In a lathe steady rest, this screw turns in place and moves a sliding bar 35 mm against 500 N, which pushes it outwards. Measured in mm inwards from the end of its 17 bore, a fixed 3.5 dog at 5 reaches to 4.5 from the axis and must hold it lengthwise; the bar's left-hand M8 x 1.25 thread, 12 long, lies at 45 to 57 when advanced and 10 to 22 when retracted, when its rear sleeve, bored 14 and notched 6 wide to pass the dog, covers the depth from 1.5 to 10 and a tip's shank blocks the way at 55. Outside, a resin knob with a 19 hub, 23 high, is moulded on and must stay 0.5 clear of the bore's end, with 6,000 screws needed a year.

The dog takes all the thrust on one side of the axis, so the screw bends as well as stretches. At the 6.2 thread relief, 500 N acting 5.65 off centre makes about 137 MPa. 42CrMo4 bar, bought tempered, carries that with a reserve for a heavy hand and needs no later hardening.

The collar is 13.6 across, so the bar's sleeve passes over it with 0.2 all round. Its groove is 3.6 wide and 8.6 across at the floor, which leaves an inner flange 2.7 thick for the thrust. Pushed fully home, the screw sits 0.5 too deep, and a 0.7 lead on the groove's outer edge lets the dog draw it back.

A 16.96 journal centres the screw in the bore's mouth and stops the retracting sleeve. The thread ends 54.5 deep, just short of the tip.

The outer end is a knurled core, 11 by 18.5 with a waist, for the resin to grip. All of it is turned from bar, then blackened.

The part in CadQuery (millimetres):

```python
"""Feed screw. The journal's outer face, on which the knob stands, at z = 0.

This is 0.5 outside the bore's end, and z points outwards, to the knob.
BOSS_END (the bore's end) and RETAIN_AT (the dog) count from the lathe's axis.
"""

import cadquery as cq

BOSS_END = 110
BORE_D = 17
FEED_D = 8
FEED_L = 45
COLLAR_D, COLLAR_L, JOURNAL_L, JOURNAL_PLAY = 13.6, 9.5, 1.5, 0.04  # lengths from the bore's end
GROOVE_D, GROOVE_W, GROOVE_LEAD = 8.6, 3.6, 0.7  # the lead guides the dog in when the knob is pushed home
RUNOUT_D, RUNOUT_L = 6.2, 3
RETAIN_AT = 105
KNOB_GAP = 0.5
CORE_D, CORE_L, CORE_ROOT_R, WAIST_D, WAIST_W, WAIST_AT = 11, 18.5, 0.4, 10, 2, 8
THREAD_CHAMFER = 1


def knob_core():
    """The knurled and waisted stub that a knob is moulded over."""
    waist = (
        cq.Workplane("XY", origin=(0, 0, WAIST_AT))
        .circle(CORE_D)
        .circle(WAIST_D / 2)
        .extrude(WAIST_W)
    )
    return cq.Workplane("XY").circle(CORE_D / 2).extrude(CORE_L).cut(waist)


screw = (
    cq.Workplane("XY")
    .circle((BORE_D - JOURNAL_PLAY) / 2)
    .extrude(-(JOURNAL_L + KNOB_GAP))
    .faces("<Z")
    .workplane()
    .circle(COLLAR_D / 2)
    .extrude(COLLAR_L - JOURNAL_L)
    .faces("<Z")
    .workplane()
    .circle(RUNOUT_D / 2)
    .extrude(RUNOUT_L)
    .faces("<Z")
    .workplane()
    .circle(FEED_D / 2)
    .extrude(FEED_L - RUNOUT_L)
    .faces("<Z")
    .edges()
    .chamfer(THREAD_CHAMFER)
)

groove = (
    cq.Workplane("XY", origin=(0, 0, RETAIN_AT - BOSS_END - KNOB_GAP))
    .circle(BORE_D)
    .circle(GROOVE_D / 2)
    .extrude(GROOVE_W / 2, both=True)
)
screw = (
    screw.cut(groove)
    .faces("|Z")
    .faces(">Z[-3]")  # the groove's upper wall
    .edges(cq.selectors.RadiusNthSelector(-1))
    .chamfer(GROOVE_LEAD)
)

core_root = cq.selectors.BoxSelector(
    (-CORE_D / 2 - 0.1, -CORE_D / 2 - 0.1, -0.1),
    (CORE_D / 2 + 0.1, CORE_D / 2 + 0.1, 0.1),
    boundingbox=True,
)
result = screw.union(knob_core()).edges(core_root).fillet(CORE_ROOT_R)
```
